A vacuum pump with an overhung motor stands on two rails; this is the one at its front. Datum: floor z = 0, pump middle x = 0, centre line y = 0; the motor lies toward +x.

- It carries two bearing plates, each 60 thick, at x = ±180. Each has a flat, 44 long, centred at y = -134.8, z = 226.2, that faces outward and 51° down, with an M12 thread square to it.
- Load per flat, vertical: 1.3 kN at the motor end, 0.5 kN at the other. The slope adds up to 1.1 kN outward.
- The pump's centre of mass is near x = 102; the motor ends at x = 792.
- A pipe flange of 225 diameter hangs at x = 0, y = 0, with its face at z = 90. Its bolts are fitted from below.
- Beside the plates, keep outside a radius of 124.5 about the shaft at y = -58, z = 321.
- Two M16 floor anchors. Indoor use; 300 a year.

Two uprights, a beam and a long gusset in one piece suit a cored sand casting in iron, stress-relieved before the saddles are milled.

The anchor holes are at x = -283 and 487. Their midpoint is 102, right under the centre of mass, so both ends of the rail share the load. The foot runs on to x = 505, under the motor, and a gusset ties it to the motor-end upright.

The anchor at x = -283 stands close to the upright. Its washer, 30 across, reaches x = -268, but the fillet at the foot of the upright's slope starts at x = -272.6 and would lift that edge by 1.3. So this hole has a spot face of 32 diameter, cut down to z = 29.

Each upright is 65 wide and ends in a 59 wide saddle, sloped to match the plate's flat. The M12 screw comes from below, square to the saddle, so a pocket 38 wide opens the upright for its head and key. 24 mm of iron remains under the saddle.

The inner face stands at y = -115, 2.5 clear of the pipe flange. Between the uprights the beam is only 45 high, which leaves the flange bolts in reach. Beam and gusset are hollow from below with walls of about 8. Three pads touch the floor, so only they need machining underneath.

The part in CadQuery (millimetres):

```python
"""Front rail. Here y = 0 is its inner face, which stands at y = -115 in the pump; x and z are the pump's."""

from math import cos, radians, sin, tan
import cadquery as cq

AXIS_Z = 321
CENTRES = 116
HALF = CENTRES / 2
NEAR = -HALF
BODY_R = 124
CASING_END = 150
PLATE_T = 60
PLATE_MID = CASING_END + PLATE_T / 2
DRAFT = tan(radians(1))
BLEND = 4
CLEAR = {4: 4.5, 5: 5.5, 6: 6.6, 8: 9, 10: 11, 12: 13.5}
SPOT, SPOT_D = 2, {10: 18, 12: 22, 16: 32, 20: 28, 27: 40}  # spot faces on castings
RAIL_Y, RAIL_W, RAIL_EDGE = 115, 94, 5
RAIL_FROM, RAIL_TO = -303, 505
FOOT_T, FOOT_CORNER, BEAM_H, BEAM_CORNER = 31, 7, 45, 30
ANCHORS, ANCHOR_D = (-283, 487), 18
PAD_L, PAD_H, PAD_RAMP = 62, 2.5, 5
UPRIGHT_IN, UPRIGHT_OUT, UPRIGHT_LEAN = 147, 212, 2
GUSSET = [(462, FOOT_T, 12), (UPRIGHT_OUT, 188, 8)]  # (x, z, radius) under the motor
RAIL_TOES = [(-UPRIGHT_OUT, 180, 60), (-267, FOOT_T, 8)]
RAIL_FACE = [(-RAIL_W, 18, 40), (-54, 227, 7), (-29, 243)]  # (y, z, radius) of the leaning outer face
SADDLE_ANGLE = 51
SADDLE_R = 122
SADDLE_T = 24
SADDLE_W, SADDLE_L, SADDLE_RELIEF_R, SADDLE_RELIEF_W = PLATE_T - 1, 120, BODY_R + 1, 20
POCKET_W, POCKET_BACK, POCKET_MOUTH, POCKET_EDGE = 38, 24, 40, 1.5
RAIL_WALL, RAIL_HOLLOWS = 8, [[(214, 0), (436, 0), (434, 37, 6), (218, 172, 8)], [(-140, 0), (140, 0), (138, 36, 8), (-138, 36, 8)]]  # (x, z, radius)


def outline(points):
    """A closed outline; a third number rounds that corner."""
    face = cq.Face.makeFromWires(cq.Wire.makePolygon([cq.Vector(*p[:2]) for p in points], close=True))
    for u, v, size in (p for p in points if len(p) > 2):
        corner = min(face.Vertices(), key=lambda vertex: (vertex.Center() - cq.Vector(u, v)).Length)
        face = face.fillet2D(size, [corner])
    return face


def prism(points, plane, length, taper=0):
    """An outline on a plane, extruded along its normal."""
    face = outline(points).moved(cq.Location(plane))
    return cq.Workplane(obj=cq.Solid.extrudeLinear(face, plane.zDir * length, taper))


def both_sides(half):
    """An outline from its half at positive u."""
    return half + [(-p[0], *p[1:]) for p in reversed(half)]


def rim(faces):
    """The edges that belong to only one of these faces."""
    edges = [edge for face in faces for edge in face.Edges()]
    return [edge for edge in edges if sum(edge.isSame(other) for other in edges) == 1]


SADDLE_WAY = cq.Vector(0, -cos(radians(SADDLE_ANGLE)), -sin(radians(SADDLE_ANGLE)))


def saddle(x, r):
    """A plane on the front rail, r from the drive shaft, that looks along its screw."""
    return cq.Plane(cq.Vector(x, RAIL_Y + NEAR, AXIS_Z) + SADDLE_WAY * r, cq.Vector(1, 0, 0), SADDLE_WAY)


UPRIGHTS = (-PLATE_MID, PLATE_MID)
ANCHOR_HOLES = [(x, -RAIL_W / 2) for x in ANCHORS]
XZ = cq.Plane.named("XZ")


def rail_pocket(x):
    """The recess in an upright, whose slanting roof takes the screw."""
    roof, front = saddle(x, SADDLE_R + SADDLE_T + SPOT), -RAIL_W - RAIL_EDGE
    back, mouth = roof.toWorldCoords((0, -POCKET_BACK)), roof.toWorldCoords((0, POCKET_MOUTH))
    section = [(back.y, back.z, BLEND + 1), (back.y, FOOT_T + 3, BLEND + 1), (front, FOOT_T), (front, mouth.z + 1), (mouth.y, mouth.z)]
    plan = both_sides([(POCKET_W / 2 + 0.5, front - 1), (POCKET_W / 2 - 2, 0)])
    return (
        prism(section, cq.Plane.named("YZ", (x - POCKET_W, 0, 0)), 2 * POCKET_W)
        .intersect(prism(plan, cq.Plane.named("XY", (x, 0, 0)), AXIS_Z))
        .edges("not |X")
        .filter(lambda e: e.Center().y > -RAIL_W and e.Center().z < mouth.z)
        .fillet(BLEND)
    )


def rail_casting():
    """The outside of a rail before its floor pads and saddles are cut."""
    low, top = -2 * RAIL_EDGE, RAIL_FACE[-1][1]
    gap = [(UPRIGHT_OUT, top + RAIL_EDGE), (UPRIGHT_IN, top + RAIL_EDGE), (UPRIGHT_IN - UPRIGHT_LEAN, BEAM_H, BEAM_CORNER)]
    side = [(RAIL_FROM, low), (RAIL_TO, low), (RAIL_TO, FOOT_T, FOOT_CORNER), *GUSSET, *both_sides(gap), *RAIL_TOES, (RAIL_FROM, FOOT_T, FOOT_CORNER)]
    section = [(1, low - 1), (-RAIL_W, low - 1), *RAIL_FACE, (1, top + 1)]
    casting = prism(side, XZ, RAIL_W + 1, 1).intersect(
        prism(section, cq.Plane.named("YZ", (-RAIL_TO - 1, 0, 0)), 2 * (RAIL_TO + 1))
    )
    outer = rim([face for face in casting.faces().vals() if face.normalAt().y < -0.5])
    casting = casting.newObject([e for e in outer if low / 2 < e.Center().z < top - 1]).fillet(RAIL_EDGE)
    for x0, x1 in ((RAIL_FROM + PAD_L, UPRIGHT_IN - PAD_RAMP), (UPRIGHT_OUT, RAIL_TO - PAD_L - PAD_RAMP)):  # three pads stand on the floor
        relief = [(x0 - PAD_RAMP, low), (x1 + PAD_RAMP, low), (x1, PAD_H, PAD_H), (x0, PAD_H, PAD_H)]
        casting = casting.cut(prism(relief, XZ, RAIL_W + 1, -1))
    for x in UPRIGHTS:
        casting = casting.cut(rail_pocket(x))
    # the pocket mouths are the only openings within a face
    mouths = [edge for face in casting.faces().vals() for wire in face.innerWires() for edge in wire.Edges()]
    return casting.newObject(mouths).fillet(POCKET_EDGE)


def rail_core(hollow):
    """The long gusset and the beam are hollow from below."""
    (y0, z0, bend), (y1, z1, _), _ = RAIL_FACE
    section = [(-RAIL_WALL, 0), (-RAIL_WALL - z1 * DRAFT, z1), (y1 + RAIL_WALL + 1, z1), (y0 + RAIL_WALL + 1, z0, bend - RAIL_WALL), (y0 + RAIL_WALL, 0)]
    core = prism(hollow, XZ, RAIL_W).intersect(
        prism(section, cq.Plane.named("YZ", (-RAIL_TO, 0, 0)), 2 * RAIL_TO)
    )
    edges = rim([face for face in core.faces().vals() if abs(face.normalAt().y) > 0.5])
    return core.newObject([e for e in edges if e.Center().z > 1]).fillet(BLEND)


floor = cq.Workplane("XY").box(3 * RAIL_TO, 3 * RAIL_W, AXIS_Z).translate((0, 0, -AXIS_Z / 2))
rail = rail_casting().cut(floor)

for x in UPRIGHTS:
    rail = rail.cut(
        cq.Workplane(saddle(x, SADDLE_R)).rect(SADDLE_W + SADDLE_RELIEF_W, SADDLE_L).extrude(-RAIL_W / 2)
    )
    rail = rail.cut(  # relieved beside the plate
        cq.Workplane(saddle(x, SADDLE_RELIEF_R))
        .pushPoints([(-(SADDLE_W + SADDLE_RELIEF_W) / 2, 0), ((SADDLE_W + SADDLE_RELIEF_W) / 2, 0)])
        .rect(SADDLE_RELIEF_W, SADDLE_L)
        .extrude(-RAIL_EDGE)
    )
    seat = saddle(x, SADDLE_R + SADDLE_T)
    rail = rail.cut(cq.Workplane(seat).circle(SPOT_D[12] / 2).extrude(SPOT + 1))
    rail = rail.cut(cq.Workplane(seat).circle(CLEAR[12] / 2).extrude(-SADDLE_T))

for hollow in RAIL_HOLLOWS:
    rail = rail.cut(rail_core(hollow))

rail = rail.cut(cq.Workplane("XY").pushPoints(ANCHOR_HOLES).circle(ANCHOR_D / 2).extrude(FOOT_T))
rail = rail.cut(  # a flat seat for the washer at the foot of the upright's slope
    cq.Workplane("XY", (0, 0, FOOT_T - SPOT)).pushPoints(ANCHOR_HOLES[:1]).circle(SPOT_D[16] / 2).extrude(FOOT_T)
)

result = rail
```
